- Holds a small lamp reflector straight out from a robot's face and shelters the wiring behind it.
- Datum: the nose axis at the face plate's front, y forward, z up.
- Face plate: PVC, with a round recess 10.15 mm across and 1 mm deep on the axis.
- Reflector: its stem, 7.25 mm across and 2.5 mm long, points back. The shoulder round the stem, 10 mm across, must sit at y 7.5.
- A diode sits in the stem from behind. Its flange, 5.8 mm across, lies against the stem's back from y 4 to 5, and its legs run back to the socket's outer tails.
- Pin socket: 8 mm wide, against the plate from y 0 to 2, its underside at z 3.7. Its four tails, 6.5 mm over all, point down into the holder.
- A capacitor, 4.3 x 2.4 mm, lies by the tails. Three 0.9 mm wires leave downward.
- Load: a child's finger. Black, one a year.

Recess and stem are both round, so the holder is a short tube, turned and bored from black PVC rod. PVC also cements well to a PVC plate.

It is 10 mm outside, a glue fit in the recess, and 7.4 mm inside, which leaves 0.15 mm on the diameter for glue round the stem. The length is 8.5 mm: 1 mm in the recess and 7.5 mm to the reflector's shoulder. A 0.3 mm chamfer at the mouth leads the stem in.

The tails must get in from above and the wires out below, so one slot, 7 mm wide and 4 mm deep, is milled straight across the foot. It passes the 6.5 mm row of tails. Two feet remain, 1.3 mm thick at the middle, and they still centre the tube in the recess. Their corners end at z 3.57, just under the socket. Above the slot 4.5 mm of closed tube is left, more than the stem needs.

The model, in build123d:

```python
"""Nose holder. A short tube; the slot across its foot takes the socket above and lets the wires out below.
Here z points forward and y up; the origin is on the nose axis at the tube's foot, 1 mm behind the face plate's front."""

from math import hypot
from build123d import *

UP = (Align.CENTER, Align.CENTER, Align.MIN)
LEAD_IN = 0.3
HOLDER_D, HOLDER_BORE, HOLDER_L, HOLDER_SLOT_W, HOLDER_SLOT = 10, 7.4, 8.5, 7, 4


def mouths(part, z, *holes):
    """The edges of the round holes at these (x, y) that lie at height z."""
    rims = part.edges().filter_by(GeomType.CIRCLE).filter_by_position(Axis.Z, z - 0.01, z + 0.01)
    return [e for e in rims if any(hypot(e.arc_center.X - x, e.arc_center.Y - y) < 0.01 for x, y in holes)]


with BuildPart() as holder:
    Cylinder(HOLDER_D / 2, HOLDER_L, align=UP)
    Hole(HOLDER_BORE / 2)
    chamfer(min(mouths(holder, HOLDER_L, (0, 0)), key=lambda rim: rim.radius), LEAD_IN)
    Box(HOLDER_SLOT_W, HOLDER_D + 2, HOLDER_SLOT, align=UP, mode=Mode.SUBTRACT)

result = holder.part
```
